We need the outer skin of a robot's tank cabin. Its plan is a square with bowed sides; sizes are half widths, heights from the floor, front −y, in mm.

- Below: it stands on the cabin floor's rim, 202.3 to 204.5 at height 221. Keep above 190, where a lidar looks out.
- Inside: tank flange, 174 at 637. It must lift off upward.
- Top: a deck, 156 at 660, with liquid running into its seam. Under it, at 648.5, the tank lid offers six screw bosses on 147, every 60°. The deck's own six 2.9 mm screws go down into the lid at (±54, −6), (±91, −70) and (±54, −134); its two pegs, at (±58, 88), grip in grommets made for a 12 mm hole in a 3 mm panel.
- Through the top: round-ended filling neck, 164 × 130 at (0, −70); circuit board, 84 × 40 at (0, 88).
- Front: depth camera at 552, behind a cover 70 wide.
- Right side: light strip, 135 × 14 upright, at 401.
- Left side, 12° to the rear: 16 mm emergency stop at 605.

People lean on it. Volume: 2,000 a year.

A closed skin 468 mm high with this many openings suits one ABS moulding, 3.5 mm thick. It must slide off its core, so the flank leans everywhere by 0.7° or more: half width 209 at the foot, 188 at the shoulder, 157 at the top.

A bulkhead at 648.5 to 652 stiffens the top and rests on the tank lid's bosses. The neck and the circuit board pass through it. Twelve inner ribs start on the floor's rim and run out in the wall at about 369. They take load down beside the tank, so its lid's bosses carry only a share.

Liquid from the deck's seam is held by a 4 mm gutter ring and leaves through four slots, clear of the filling neck.

The camera's cover lies in a recess 1.8 mm deep. Slides form the side openings. The stop's 16.25 mm hole is drilled later in a jig, as is the sprue's place in the bulkhead.

CAD program (build123d, mm):

```python
"""Barrel."""

import math
from build123d import *

SIDE_BACK = 95
CORNER_AT = 46
SIDE_ANGLE = math.degrees(math.atan2(CORNER_AT, SIDE_BACK + CORNER_AT))
CORNER_LESS = math.hypot(SIDE_BACK + CORNER_AT, CORNER_AT) - SIDE_BACK
FRONT = -90
RIGHT = 180
DRAFT = 1
SLOPE = math.tan(math.radians(DRAFT))
CLEAR = {3: 3.4, 4: 4.5, 5: 5.5, 6: 6.6, 8: 8.4, 10: 10.5, 2.9: 3.3, 3.5: 4, 4.2: 4.8}
BARREL_WALL = 3.5
BARREL_FOOT_Z, BARREL_SHOULDER_Z, BARREL_TOP_Z = 192, 625, 660
BARREL_FOOT_HALF, BARREL_SHOULDER_HALF, BARREL_TOP_HALF = 209, 188, 157
BARREL_FOOT_ROUND = 2.5
FLANK = Edge.make_tangent_arc((BARREL_FOOT_HALF, BARREL_FOOT_Z + BARREL_FOOT_ROUND), (-0.013, 1), (BARREL_SHOULDER_HALF, BARREL_SHOULDER_Z))
SHOULDER = Edge.make_tangent_arc(FLANK @ 1, FLANK % 1, (BARREL_TOP_HALF, BARREL_TOP_Z))
BULKHEAD_Z = 652
BARREL_SCREW_HALF, BARREL_SCREW_FACINGS = 147, range(0, 360, 60)
SPRUE_HOLE_Y, SPRUE_HOLE_D = 8, 8
COVER_W = 70
COVER_FOOT_Z = 496
COVER_T = 1.8
DEPTH_CAMERA_Z = 552
DEPTH_SCREW_Y = 38
LENS_Z = 401
LENS_W = 14
LENS_H = 135
STOP_FACING = 12
STOP_Z = 605
STOP_HOLE = 16.25
BARREL_RIB_FACINGS, BARREL_RIB_HALF, BARREL_RIB_T, BARREL_RIB_TOP_Z = range(15, 360, 30), 202, 1.6, 400  # they stand on the cabin floor's rim
GUTTER_HALF, GUTTER_H, GUTTER_DRAIN_FACINGS = 152, 4, (-150, -120, -60, -30)  # catches what runs into the deck's seam
SPRAY_Y = -70
FILL_W = 150
FILL_D = 116
PANEL_Y = 88
PANEL_BOARD_W = 84
PANEL_BOARD_D = 40
DECK_SCREWS = [(s * x, SPRAY_Y + y) for s in (1, -1) for x, y in ((54, 64), (91, 0), (54, -64))]  # they draw the deck onto the tank's neck
DECK_PEGS = [(x, PANEL_Y) for x in (58, -58)]
GROMMET_HOLE = 12
GROMMET_PANEL = 3
GROMMET_D = 16
PLATE_T = 3
TOP_PLATE_Z = 200
CABIN_Z = TOP_PLATE_Z + PLATE_T
FLOOR_RIM_H = 18
KERB_T = 1.8
NECK_W = FILL_W + 8
NECK_D = FILL_D + 8


def spot(half, facing):
    """The point of an outline that faces that way."""
    quarter = round(facing / 90)
    off = facing - 90 * quarter
    centre, radius = ((-SIDE_BACK, 0), half + SIDE_BACK) if abs(off) <= SIDE_ANGLE else ((CORNER_AT, math.copysign(CORNER_AT, off)), half - CORNER_LESS)
    return (Vector(*centre) + Vector(radius, 0).rotate(Axis.Z, off)).rotate(Axis.Z, 90 * quarter)


def spots(half, facings):
    return [tuple(spot(half, facing))[:2] for facing in facings]


def plan(half):
    turns = [90 * q + a for q in range(4) for a in (-SIDE_ANGLE, SIDE_ANGLE)] + [360 - SIDE_ANGLE]
    return Face(Wire([Edge.make_three_point_arc(spot(half, a), spot(half, (a + b) / 2), spot(half, b)) for a, b in zip(turns, turns[1:])]))


def section(*steps):
    """Edges through steps (half, z); a step of four numbers is an arc through its first pair to its second."""
    at = lambda p: Vector(p[0], 0, p[1])
    return [Edge.make_three_point_arc(at(a[-2:]), at(b[:2]), at(b[2:])) if len(b) == 4 else Edge.make_line(at(a[-2:]), at(b)) for a, b in zip(steps, steps[1:])]


def back(steps):
    """The same steps, walked the other way."""
    return [steps[-1][-2:], *((b[:2] if len(b) == 4 else ()) + a[-2:] for a, b in zip(steps[-2::-1], steps[:0:-1]))]


def round_plan(*steps):
    """A section revolved round the plan's eight arcs. An open section is closed by a flat face at each end."""
    edges = section(*steps)
    side, corner = Axis((-SIDE_BACK, 0, 0), (0, 0, 1)), Axis((CORNER_AT, CORNER_AT, 0), (0, 0, 1))
    quarter = [Face.revolve(e.rotate(side, turn), arc, axis) for e in edges for turn, arc, axis in ((-SIDE_ANGLE, 2 * SIDE_ANGLE, side), (SIDE_ANGLE, 90 - 2 * SIDE_ANGLE, corner))]
    faces = [face.rotate(Axis.Z, 90 * q) for q in range(4) for face in quarter]
    if steps[0] != steps[-1][-2:]:
        faces += [plan(half).moved(Location((0, 0, z))) for half, z in (steps[0], steps[-1][-2:])]
    return Solid(Shell(faces)).fix().clean()


def plan_ring(inner, outer, root, tip):
    """A rib that runs round the plan, with draft on both flanks."""
    lean = abs(tip - root) * SLOPE
    return round_plan((inner, root), (inner + lean, tip), (outer - lean, tip), (outer, root), (inner, root))


def under(edge, t, depth):
    point = edge @ t + (edge % t).rotate(Axis.Z, 90) * depth
    return (point.X, point.Y)


def barrel_skin(depth, end=1.0):
    """The barrel's section, so deep under its skin, from the foot to that share of the shoulder."""
    return [(BARREL_FOOT_HALF - depth, (FLANK @ 0).Y), under(FLANK, 0.5, depth) + under(FLANK, 1, depth), under(SHOULDER, end / 2, depth) + under(SHOULDER, end, depth)]


def barrel_layer(outer, inner, facing):
    """What lies between two depths under the barrel's skin, on the side that faces that way."""
    side = Axis((-SIDE_BACK, 0, 0), (0, 0, 1))
    strip = Face(Wire(section(*barrel_skin(outer), *back(barrel_skin(inner)), barrel_skin(outer)[0])))
    return Solid.revolve(strip.rotate(side, -SIDE_ANGLE), 2 * SIDE_ANGLE, side).rotate(Axis.Z, facing)


def outward(facing, lean=0):
    return Vector(math.cos(math.radians(lean)), 0, math.sin(math.radians(lean))).rotate(Axis.Z, facing)


def on_skin(half, facing, z, lean=0):
    """A plane on the skin: z points out, y up."""
    return Plane(spot(half, facing) + Vector(0, 0, z), x_dir=outward(facing + 90), z_dir=outward(facing, lean))


def on_barrel(facing, z):
    point = FLANK.intersect(Axis((0, z, 0), (1, 0, 0)))[0]
    way = FLANK.tangent_at(Vector(point))
    return on_skin(point.X, facing, z, math.degrees(math.atan2(-way.X, way.Y)))


def slab(x0, x1, y0, y1, z0, z1):
    return Solid.make_box(x1 - x0, y1 - y0, z1 - z0, Plane((x0, y0, z0)))


class Boss(BasePartObject):
    """A round boss or core pin along z, d across at its tip, with draft toward its root."""

    def __init__(self, d, root, tip, draft=DRAFT, mode=Mode.ADD):
        high = abs(tip - root)
        super().__init__(Solid.make_cone(d / 2 + high * math.tan(math.radians(draft)), d / 2, high, Plane((0, 0, root), z_dir=(0, 0, tip - root))), mode=mode)


class Round(BasePartObject):
    """A plain cylinder between two heights."""

    def __init__(self, d, z0, z1, mode=Mode.ADD):
        super().__init__(Solid.make_cylinder(d / 2, abs(z1 - z0), Plane((0, 0, min(z0, z1)))), mode=mode)


class Bore(Round):
    def __init__(self, d, z0, z1):
        super().__init__(d, z0, z1, Mode.SUBTRACT)


BARREL_SCREWS = spots(BARREL_SCREW_HALF, BARREL_SCREW_FACINGS)
COVER_PLANE, LENS_PLANE, STOP_SEAT = on_barrel(FRONT, DEPTH_CAMERA_Z), on_barrel(RIGHT, LENS_Z), on_barrel(STOP_FACING, STOP_Z)


def camera_opening():
    with BuildPart() as opening:
        with BuildSketch(COVER_PLANE.offset(-8)):
            RectangleRounded(32, 2 * DEPTH_SCREW_Y + 14, 6)
        extrude(amount=120, dir=outward(FRONT))
    return opening.part


def lens_opening():
    with BuildPart() as opening:
        with BuildSketch(Pos(6, 0, 0) * LENS_PLANE.offset(-BARREL_WALL / 2).location):
            SlotOverall(LENS_H + 0.5, LENS_W + 0.4, rotation=90)
        extrude(amount=120, dir=outward(RIGHT))
    return opening.part


def cover_zone(gap=0):
    """What the camera cover takes of the barrel's front; its sides have draft."""
    with BuildPart() as zone:
        with BuildSketch(Plane.XZ), Locations((0, COVER_FOOT_Z + gap)):
            Trapezoid(COVER_W - 2 * gap - 2, 200, 90 + 0.6 * DRAFT, align=(Align.CENTER, Align.MIN))
        extrude(amount=250)
    return zone.part


def barrel_rib(facing):
    """From the cabin floor's rim upward, until it runs out in the wall; it widens by its draft."""
    foot_z = CABIN_Z + FLOOR_RIM_H
    lean = (BARREL_RIB_TOP_Z - foot_z) * SLOPE / 2
    with BuildPart() as rib:
        for z, half, depth, t in ((foot_z, BARREL_RIB_HALF, 4, BARREL_RIB_T), (BARREL_RIB_TOP_Z, BARREL_RIB_HALF - lean, 1, BARREL_RIB_T + 2 * lean)):
            with BuildSketch(Plane(spot(half, facing) + Vector(0, 0, z), x_dir=outward(facing))):
                Rectangle(depth, t, align=(Align.MIN, Align.CENTER))
        loft(ruled=True)
    return rib.part


drilled = True

under_z = BULKHEAD_Z - BARREL_WALL
outer, inner = barrel_skin(0), barrel_skin(BARREL_WALL, 0.9)
inset = BARREL_FOOT_ROUND * (1 - math.sqrt(0.5))
foot = [(inner[0][0], BARREL_FOOT_Z), (BARREL_FOOT_HALF - BARREL_FOOT_ROUND, BARREL_FOOT_Z), (BARREL_FOOT_HALF - inset, BARREL_FOOT_Z + inset, *outer[0])]
with BuildPart() as barrel:
    add(round_plan((inner[-1][2] - 0.2, under_z), *back(inner), *foot, *outer[1:], (BARREL_TOP_HALF - 0.2, BULKHEAD_Z)))
    with BuildSketch(Plane.XY.offset(under_z)):  # the bulkhead lets the tank's neck and the panel board through
        with Locations((0, SPRAY_Y)):
            SlotOverall(NECK_W + 8, NECK_D + 8)
        with Locations((0, PANEL_Y)):
            RectangleRounded(PANEL_BOARD_W + 4, PANEL_BOARD_D + 4, 4)
        with Locations(*BARREL_SCREWS, *DECK_SCREWS):
            Circle(CLEAR[3.5] / 2)
        with Locations(*[Location(spot(GUTTER_HALF + 2.8, facing), facing + 90) for facing in GUTTER_DRAIN_FACINGS]):  # the gutter drains outside the tank
            SlotOverall(14, 3.2)
    extrude(amount=BARREL_WALL, taper=DRAFT, mode=Mode.SUBTRACT)
    add(plan_ring(GUTTER_HALF - KERB_T / 2, GUTTER_HALF + KERB_T / 2, BULKHEAD_Z, BULKHEAD_Z + GUTTER_H))
    add([barrel_rib(facing) for facing in BARREL_RIB_FACINGS])
    with Locations(*DECK_PEGS):  # seats of the deck's grommets
        Boss(GROMMET_HOLE, under_z, BULKHEAD_Z, mode=Mode.SUBTRACT)
        Boss(GROMMET_D + 2, BULKHEAD_Z, under_z + GROMMET_PANEL, mode=Mode.SUBTRACT)
    if drilled:
        with Locations((0, SPRUE_HOLE_Y)):
            Bore(SPRUE_HOLE_D, under_z, BULKHEAD_Z)
        with Locations(STOP_SEAT):
            Bore(STOP_HOLE, -BARREL_WALL - 1, 1)
    add(barrel_layer(-1, COVER_T, FRONT) & cover_zone(), mode=Mode.SUBTRACT)
    add(slab(-COVER_W, COVER_W, -BARREL_TOP_HALF, -BARREL_TOP_HALF + 4, under(SHOULDER, 1, COVER_T)[1], 700) & cover_zone(), mode=Mode.SUBTRACT)
    add([camera_opening(), lens_opening()], mode=Mode.SUBTRACT)

result = barrel.part
```
